This is the chamber-side front of an air shower's electrical bay, from 1,680 to 2,150 mm above the floor and 930 mm to each side of the case's middle, where it meets the neighbouring skins; deck flanges lie behind it up to 1,715 and from 2,125, and filter-panel recesses 687 mm wide end behind its lower edge at ±470. It takes a keypad console at 0 / 1,845 (board 280 x 150 mm, M4 screws at ±158 and ±78 from there), a service opening of 704 x 326 at 545 / 1,881 and, all at 2,090, the roof's M6 bolts at ±170, ±500 and ±830 and 40 mm grommets at ±335 and ±665. Lifting bars at ±185 each put up to 580 N into it along a 72 mm flange, the case is painted after welding, when the gun doesn't reach every corner behind it, and 200 are made yearly.

At 200 a year, a sheet with this many openings is best laser-cut and folded, without tooling. It is 1.0 mm galvanised steel, because the paint may miss parts of its back. The lifting load is small for that gauge: 580 / (72 x 1.0) = 8 MPa.

Lips of 15 mm fold inward at both ends and along parts of the lower edge, to be welded to the neighbours' lips. The end lips run from 1,720 to 2,120, 5 mm clear of the deck flanges. In front of the recesses there is no room for a lip; there the sheet runs flat down to 1,680 and closes the top of the panel's opening.

The console's window is 296 x 166 mm, 8 mm larger than the board all round, and still leaves metal for the screws beside it. The service opening starts 3 mm above the deck's flange and ends 26 mm below the grommet holes. Six 8.7 mm holes take clinch nuts, so the roof is bolted from its own side.

CAD program (build123d, mm):

```python
"""Control fascia."""

from build123d import *

WIDTH, LENGTH, HEIGHT = 2000, 2000, 2150
CASE = 250  # thickness of a side case
CHAMBER = WIDTH - 2 * CASE
CEILING = 2050
SHEET = 1.0
STOUT = 1.5
BEND = 3  # inside radius on the long panels and frames; small pieces are bent to one thickness
FLANGE = 25  # welding flange of decks, partitions and roof
CLEAR = {3: 3.4, 4: 4.5, 5: 5.5, 6: 6.6, 8: 9, 10: 12}  # clearance holes
CLINCH = {5: (6.4, 8.7, 2), 6: (8.7, 11, 4)}  # self-clinching nuts: hole, body, height
GROMMET = 40
PACKER_T = 2
SPAN = CHAMBER - 2 * PACKER_T  # over a door frame or roof tray


def grid(xs, ys):
    return [(x, y) for x in xs for y in ys]


def row(pitch, count, middle=0):
    return [middle + pitch * (k - (count - 1) / 2) for k in range(count)]


def border(size, counts=(2, 2), middle=(0, 0)):
    """Evenly spaced spots round a rectangle."""
    xs, ys = (row(s / (n - 1), n, m) for s, n, m in zip(size, counts, middle))
    return [(x, y) for x, y in grid(xs, ys) if x in (xs[0], xs[-1]) or y in (ys[0], ys[-1])]


def grown(size, by):
    return size[0] + 2 * by, size[1] + 2 * by


WALL_END = 930  # where wall panels and fascia meet the shell's return, behind the jamb
WALL_TOP = 1680
BLOWER_DECK, UPPER_DECK = 590, 1690  # floor and ceiling of the filter bays
LIP, LIP_BEND, LIP_CLEAR = 15, BEND + SHEET, 5  # the skins meet in lips, which are folded inward between the decks
STOREYS = [(low + LIP_CLEAR, high - LIP_CLEAR) for low, high in ((FLANGE, BLOWER_DECK - FLANGE), (BLOWER_DECK, WALL_TOP), (UPPER_DECK + FLANGE, HEIGHT - FLANGE))]
BAY_X, BAY_Y = 470, (BLOWER_DECK + UPPER_DECK) / 2
BAY = (740, UPPER_DECK - BLOWER_DECK)
CHASE_LIP, END_LIP = (LIP_CLEAR, BAY_X - BAY[0] / 2 - LIP_CLEAR), (BAY_X + BAY[0] / 2 + LIP_CLEAR, WALL_END - LIP_CLEAR)  # under the fascia, beside a bay
PAN_GAP = 2
PANEL = (680, 2 * (WALL_TOP - BAY_Y - PAN_GAP))
ROOF = (SPAN, LENGTH / 2)
ROOF_BOLT_Z = 40
ROOF_SIDE_BOLTS = row(330, 3)
ROOF_WAYS = SIGNAL_WAY, POWER_WAY = row(330, 2)  # where cables cross a tray, each kind on its own ribs
FASCIA_BOLTS = grid([x + end for end in row(ROOF[1], 2) for x in ROOF_SIDE_BOLTS], [CEILING + ROOF_BOLT_Z])
SIGNAL_X, POWER_X, CROSSING_Y = ROOF[1] / 2 - SIGNAL_WAY, ROOF[1] / 2 - POWER_WAY, CEILING + ROOF_BOLT_Z
FASCIA_GROMMETS = grid(row(2 * SIGNAL_X, 2) + row(2 * POWER_X, 2), [CROSSING_Y])
CONSOLE = (340, 180)
CONSOLE_Y = 1845
CONSOLE_SCREWS = border(grown(CONSOLE, -12))
BOARD = (280, 150)
CONSOLE_WINDOW = grown(BOARD, 8)
SERVICE, SERVICE_AT = (700, 322), (545, 1881)  # every screw of the switchgear and its plate lies in its window
MIDDLE = [(0, 0)]


def folded(path, t, radii):
    """The section of a strip that is folded along path, with the metal on its left; radii: inside, one for all corners or one for each."""
    points = [Vector(p) for p in path]
    ways = [(b - a).normalized() for a, b in zip(points, points[1:])]
    lefts = [Vector(-w.Y, w.X) for w in ways]
    far = [p + (a + b) * (t / (1 + a.dot(b))) for p, a, b in zip(points, lefts[:1] + lefts, lefts + lefts[-1:])]
    turns_left = [a.cross(b).Z > 0 for a, b in zip(ways, ways[1:])]
    radii = radii if isinstance(radii, tuple) else [radii] * len(turns_left)
    with BuildSketch() as section:
        with BuildLine():
            FilletPolyline(points, radius=[r + t * left for r, left in zip(radii, turns_left)])
            FilletPolyline(far, radius=[r + t * (not left) for r, left in zip(radii, turns_left)])
            Line(points[0], far[0])
            Line(points[-1], far[-1])
        make_face()
    return section.sketch


def oblongs(size, spots, corner):
    with BuildSketch() as outline:
        with Locations(*spots):
            RectangleRounded(*size, corner) if corner else Rectangle(*size)
    return outline.sketch


def blank(size, t, corner=0, at=(0, 0), z=0):
    extrude(Plane.XY.offset(z) * oblongs(size, [at], corner), t)


def opening(size, spots=MIDDLE, corner=3, on=Plane.XY, reach=5):
    extrude(on * oblongs(size, spots, corner), reach, both=True, mode=Mode.SUBTRACT)


def holes(d, spots=MIDDLE, on=Plane.XY, reach=5):
    with Locations(*[on.location * Pos(*spot) for spot in spots]):
        Cylinder(d / 2, 2 * reach, mode=Mode.SUBTRACT)


def lips(edge, spans):
    """Lips along the y axis of edge, on a sheet that lies toward its -x with its face on z = 0."""
    section = folded([(0, -LIP), (0, 0), (-2 * LIP_BEND, 0)], SHEET, BEND)
    for low, high in spans:
        extrude(edge * (level_plane((low + high) / 2) * section), abs(high - low) / 2, both=True)


def moved(spots, to):
    return [(x + to[0], y + to[1]) for x, y in spots]


def level_plane(y):
    """A face across y, on which spots are (x, z)."""
    return Plane.XZ.offset(-y)


def fascia_blank():
    with BuildPart() as fascia:
        blank((2 * (WALL_END - LIP_BEND), HEIGHT - WALL_TOP - LIP_BEND), SHEET, at=(0, (HEIGHT + WALL_TOP + LIP_BEND) / 2), z=-SHEET)
        blank((grown(PANEL, PAN_GAP + STOUT)[0], 2 * LIP_BEND), SHEET, at=(BAY_X, WALL_TOP + LIP_BEND), z=-SHEET)  # reaches down to the recess
        lips(Pos(WALL_END, 0), STOREYS[-1:])
        lips(Pos(0, WALL_TOP) * Rot(0, 0, -90), [(0, CHASE_LIP[1]), END_LIP])
        mirror(about=Plane.YZ)
        holes(CLINCH[6][0], FASCIA_BOLTS)
        holes(GROMMET, FASCIA_GROMMETS)
    return fascia.part


with BuildPart() as fascia:
    add(fascia_blank())
    opening(CONSOLE_WINDOW, [(0, CONSOLE_Y)])
    holes(CLEAR[4], moved(CONSOLE_SCREWS, (0, CONSOLE_Y)))
    opening(grown(SERVICE, PAN_GAP), [SERVICE_AT], STOUT)

result = fascia.part
```
